- Job: hold one end of a conveyor roller on a cutting table's frame, and let a fitter set the belt's tension and tracking.
- Datum: the roller's axis, with x away from the table and z up.
- Below: a steel pad on the frame, its top at z = -29 and its end at x = -95. The frame's own top, at z = -44, ends there too and carries the plate's lower edge.
- On the same pad, at the rear roller: an end stop that begins at x = -128, toward the table, with its top at z = 16.
- Beside: a 12 mm plate that carries the roller's bearing. Its two M8 threads lie at x = -107, z = ±10, and its top edge at z = 36.
- The plate must move 10 mm inward and 20 mm outward, then lock.
- For adjustment, the plate has a 10 mm cross pin at x = -62, z = 26, to be pushed outward.
- Load: half of a 25 kg roller, and up to 400 N of belt pull toward the table.
- The plate must not tip while it is loose.
- 600 a year, for dusty workshops.

The plate has to slide 30 mm, lock, and stay level when slack. I saw the block from S235 flat bar, 50 x 80 x 20 mm, because it is welded to the pad. It overhangs the pad's end by 18 mm, which clears the end stop by 1 mm and leaves 32 mm to weld.

Two milled slots, 9 mm wide with 30 mm between their end centres, take the M8 bolts over the full travel. They leave 5.5 mm of steel at each end.

An M8 jack hole runs lengthwise at z = 26, in line with the plate's pin. Its outer 30 mm is drilled clear, and the remaining 20 mm of thread is ample for 400 N. In the 20 mm thickness the clear bore leaves 5.5 mm on either side.

The roller's weight hangs outboard, so a loose plate would lift its tail. A reamed 10 mm hole at x = -118, z = 41.5 takes a keeper pin, whose underside sits 0.5 mm above the plate's top edge. The plate tips about the frame's end, 23 mm from the pin, so at full outward travel this play still lets the roller sink by 0.5 x 115 / 23 = 2.5 mm. So the block as drawn misses the need that a loose plate must not tip. Its keeper hole must instead be reamed on the welded and painted frame, through a drill bush that rests on the plate's top edge, so that the pin clears the plate by 0.1 mm. The plate can still slide, and the roller sinks by only 0.1 x 115 / 23 = 0.5 mm. With a block as drawn, the fitter lifts the roller until the plate lies flat on the frame, and then locks the bolts.

The part in build123d (millimetres):

```python
"""Take up block."""

from itertools import product as combinations
from build123d import *

X, Y, Z = Vector(1, 0, 0), Vector(0, 1, 0), Vector(0, 0, 1)  # away from the table, along the roller, up


def both(size, about=0):
    return (about - size, about + size)


def grid(*axes):
    """Every point of the given x, y and z values."""
    return [Vector(*p) for p in combinations(*[a if isinstance(a, tuple) else (a,) for a in axes])]


def shifted(points, by):
    return [p + by for p in points]


CLEAR = {3: 3.4, 4: 4.5, 5: 5.5, 6: 6.6, 8: 9, 10: 11, 12: 14}
TABLE_Z = 800
FRAME_TOP = 692
FELT_T = 4
ROLLER_D = 120
ROLLER_Z = TABLE_Z - FELT_T - ROLLER_D / 2
TAKE_UP = (-10, 20)  # the plate's way inward and outward
TAKE_UP_X, TAKE_UP_L, TAKE_UP_T, TAKE_UP_TOP = -102, 50, 20, 51  # from the roller's axis
TAKE_UP_BOLTS = grid(TAKE_UP_X - sum(TAKE_UP) / 2, 0, both(10))
TAKE_UP_PIN = (10, 30)
JACK_PIN = Vector(-62, 0, 26)
KEEPER_PIN = Vector(-118, 0, 41.5)
PAD_BAR = 15
LOW = (Align.CENTER, Align.CENTER, Align.MIN)
CUT = Mode.SUBTRACT


def at(point, way=Z, x_dir=None):
    return Plane(origin=point, x_dir=x_dir, z_dir=way).location


def block(x, y, z, mode=Mode.ADD):
    with Locations(Vector(sum(x) / 2, sum(y) / 2, sum(z) / 2)):
        Box(*[abs(b - a) for a, b in (x, y, z)], mode=mode)


def boss(d, points, way, length, mode=Mode.ADD):
    with Locations(*[at(p, way) for p in points]):
        Cylinder(d / 2, length, align=LOW, mode=mode)


def holes(d, points, way, depth):
    boss(d, points, way, depth, CUT)


def slots(d, play, points, way, along, depth, mode=CUT):
    for point in points:
        with BuildSketch(Plane(point, along, way)) as sketch:
            SlotCenterToCenter(play, d)
        extrude(sketch.sketch, depth, mode=mode)


face, jack = -Y * TAKE_UP_T / 2, Vector(TAKE_UP_X + TAKE_UP_L / 2, 0, JACK_PIN.Z)
with BuildPart() as ear:
    block(both(TAKE_UP_L / 2, TAKE_UP_X), both(TAKE_UP_T / 2), (FRAME_TOP + PAD_BAR - ROLLER_Z, TAKE_UP_TOP))
    slots(CLEAR[8], TAKE_UP[1] - TAKE_UP[0], shifted(TAKE_UP_BOLTS, face + X * sum(TAKE_UP) / 2), Y, X, TAKE_UP_T)
    holes(8, [jack], -X, TAKE_UP_L)
    holes(CLEAR[8], [jack], -X, 30)
    holes(TAKE_UP_PIN[0], [KEEPER_PIN + face], Y, TAKE_UP_T)  # its pin holds the plate's tail down while the bolts are slack

result = ear.part
```
